Background: a toy fire engine's lid carries a mock coiled hose with a coupling flange and a nozzle, framing a ladder. It is decoration, but children will pick at it.

Datum: on the lid's flat side wall, x along it to the rear, height from the hinge; mm.
- Wall: 1.6 thick, reachable from inside before assembly. Inside, ribs cover x −11.8 to −4.4 and 6.8 to 14.2.
- Ladder: x −17.7 to 20.3, height 16.1 to 25.9; it stays clear.
- Room: x −36 to 35, height 3.4 to 32; at most 9 out from the wall.
- The lid swings, and the hose moves with it, past the body's hinge knuckles, which reach 3.3 up and out from the hinge's axis.
- 90 N pull anywhere a finger or hook gets hold; no end may lift.
- No glue.
- 100,000 a year.

Glue is ruled out and the wall can be reached from behind, so the hose is held by moulded pegs with heads formed by heat. ABS takes that well, and moulded in white it needs no paint.

The hose is a half-round strand 4.2 mm wide and 2.6 mm high with a flat back, so it is moulded flat and offers little to grip. Its runs lie at heights 7.2, 12 and 28.6 mm, which frames the ladder with at least 0.4 mm to spare.

Nine 2.4 mm pegs stand under the flange, at both bends and along the runs, placed between the ribs inside the wall. One peg alone under 90 N sees 90 / 4.4 = 20 MPa. The nozzle's run ends free, so a web 1.2 mm high ties it to the run below. The top run's pegs are 16.5 mm apart. Hooked between them, the strand may yield from about 60 N, which a test must settle. The lower run needs its peg at x −15.2, height 9.6: without it, that run would be free for 26.1 mm between the flange's peg and the next. Taken alone, it would yield from about 60 × 16.5 / 26.1 = 38 N, well short of 90 N. With the peg, its first 9.6 mm yield only from about 60 × 16.5 / 9.6 = 103 N. The next 16.5 mm, taken alone, still yield from about 60 N, like the top run. The web joins them to the nozzle's run there, and the same test must show whether the two together bear 90 N. The lid's designer is asked for a ninth hole to match, 2.55 mm wide like the other eight.

CAD program (build123d, mm):

```python
"""Near hose: x runs to the rear, y up from the hinge, z out from the lid's wall."""

from functools import cache
from math import radians, tan
from build123d import *

WALL = 1.6
DRAFT = 0.6  # degrees; upright walls lean by it
PLAY = 0.2  # between moulded pieces
BLEND = 0.4  # on small edges that show
OVER = 1  # how far a cut runs past the face that it opens
HOSE_R, HOSE_RISE = 2.1, 0.5
HOSE_RUNS = (7.2, 12, 28.6)  # the three straight lengths
HOSE_X, HOSE_BEND_R = (-25.1, 26.4), 7.5
NOZZLE_X, NOZZLE_R = (16.4, 20), 2.4
FLANGE_X, FLANGE_R, FLANGE_H, NUB_W, NUB_H = -24.8, 3.3, 1.7, 1.2, 1.3
NUB_REACH = (-3.7, 4.7)  # the lower lug is kept short, to clear the body's knuckle
HOSE_PEGS_X, HOSE_WEB_H = (-15.2, 1.3, 17.8), 1.2
HOSE_PEGS = [  # under the flange, both bends, the top run, and the two runs that lie together
    (FLANGE_X, HOSE_RUNS[0]), (HOSE_X[0], (HOSE_RUNS[1] + HOSE_RUNS[2]) / 2), (HOSE_X[1], (HOSE_RUNS[0] + HOSE_RUNS[2]) / 2),
    *((x, HOSE_RUNS[2]) for x in HOSE_PEGS_X), *((x, sum(HOSE_RUNS[:2]) / 2) for x in HOSE_PEGS_X),
]
HOSE_PEG_D = 2.4
STAKE_SPREAD = 1.5
STAKE_H = 0.8
X, Y, Z = Vector(1, 0, 0), Vector(0, 1, 0), Vector(0, 0, 1)


def slope(degrees):
    return tan(radians(degrees))


def at_x(x):
    """Sketch plane with coordinates (y, z)."""
    return Plane.YZ.offset(x)


def at_y(y):
    """Sketch plane with coordinates (x, z)."""
    return Plane.XZ.offset(-y)


def at_z(z):
    return Plane.XY.offset(z)


def both(half, middle=0):
    return middle - half, middle + half


def outline(plane, *corners):
    """A polygon; a corner is (u, v), or (u, v, radius) if it is rounded."""
    with BuildSketch(plane) as sketch:
        with BuildLine():
            Polyline(*(corner[:2] for corner in corners), close=True)
        make_face()
        for u, v, *radius in corners:
            if radius and radius[0]:
                fillet(sketch.vertices().sort_by_distance((u, v, 0))[0], radius[0])
    return sketch.sketch.face()


def oblong(plane, u, v, r=0):
    return outline(plane, (u[0], v[0], r), (u[1], v[0], r), (u[1], v[1], r), (u[0], v[1], r))


def drafted(face, way, length, angle=DRAFT):
    """The face extruded along way, narrowing by the angle."""
    solid = Solid.extrude(face, way * length)
    walls = [f for f in solid.faces() if abs(f.normal_at().dot(way)) < 0.5]
    return solid.draft(walls, Plane(face.center(), z_dir=way), angle) if angle else solid


def block(x, y, z, way=Z, angle=DRAFT, r=0):
    """A pad, rib or pocket that fills the three spans at its root and narrows along way."""
    plane, span, u, v = (at_x, x, y, z) if way.X else (at_y, y, x, z) if way.Y else (at_z, z, x, y)
    return drafted(oblong(plane(min(span) if sum(way) > 0 else max(span)), u, v, r), way, max(span) - min(span), angle)


def post(root, way, d, length, angle=DRAFT):
    """A boss, pin or hole of diameter d at its root."""
    plane = Plane(root, z_dir=way)
    return Solid.make_cone(d / 2, d / 2 - length * slope(angle), length, plane) if angle else Solid.make_cylinder(d / 2, length, plane)


def pegs(places, d, staked):
    """Pegs through the lid's wall: with their heads, or as moulded, with the same volume."""
    tip = d - 2 * (WALL + OVER) * slope(DRAFT)
    spare = STAKE_H * (STAKE_SPREAD * d / tip)**2
    shanks = [post((x, y, 0), -Z, d, WALL + (0 if staked else spare)) for x, y in places]
    return shanks + [post((x, y, -WALL), -Z, d * STAKE_SPREAD, STAKE_H, 0) for x, y in places if staked]


def hose_section(plane, r):
    with BuildSketch(plane) as section:
        with BuildLine():
            Polyline((-r, HOSE_RISE), (-r, 0), (r, 0), (r, HOSE_RISE))
            ThreePointArc((r, HOSE_RISE), (0, HOSE_RISE + r), (-r, HOSE_RISE))
        make_face()
    return section.sketch.face()


@cache
def make_near_hose(staked=True):
    low, middle, top = HOSE_RUNS
    turn_x = HOSE_X[0] + (top - middle) / 2
    with BuildPart() as hose:
        with BuildLine() as path:
            FilletPolyline((FLANGE_X, low), (HOSE_X[1], low), (HOSE_X[1], top), (turn_x, top), radius=HOSE_BEND_R)
            ThreePointArc((turn_x, top), (HOSE_X[0], (top + middle) / 2), (turn_x, middle))
            Line((turn_x, middle), (NOZZLE_X[0], middle))
        sweep(hose_section(Plane((FLANGE_X, low, 0), x_dir=Y, z_dir=X), HOSE_R), path.wire())

        # Nozzle
        with BuildPart() as nozzle:
            extrude(hose_section(Plane((NOZZLE_X[0], middle, 0), x_dir=Y, z_dir=X), NOZZLE_R), NOZZLE_X[1] - NOZZLE_X[0])
            fillet([e for e in nozzle.faces().sort_by(Axis.X)[-1].edges() if e.center().Z > 0], BLEND)

        # A web ties the nozzle's run to the one under it, and covers the roots of the pegs that they share
        add(block((turn_x + PLAY, NOZZLE_X[1] - BLEND), (low, middle), (0, HOSE_WEB_H)))

        # Coupling flange with its two lugs, and the hose's bend into it
        with BuildPart() as flange:
            add(post((FLANGE_X, low, 0), Z, 2 * FLANGE_R, FLANGE_H))
            fillet(flange.faces().sort_by(Axis.Z)[-1].edges(), BLEND / 2)
        add(block(both(NUB_W / 2, FLANGE_X), [low + reach for reach in NUB_REACH], (0, NUB_H), r=BLEND))
        with BuildPart():
            with Locations((FLANGE_X, low, HOSE_RISE)):
                Sphere(HOSE_R, rotation=(0, 90, 0))
            split(bisect_by=at_z(FLANGE_H - PLAY))
        add(pegs(HOSE_PEGS, HOSE_PEG_D, staked))
    return hose.part


result = make_near_hose()
```
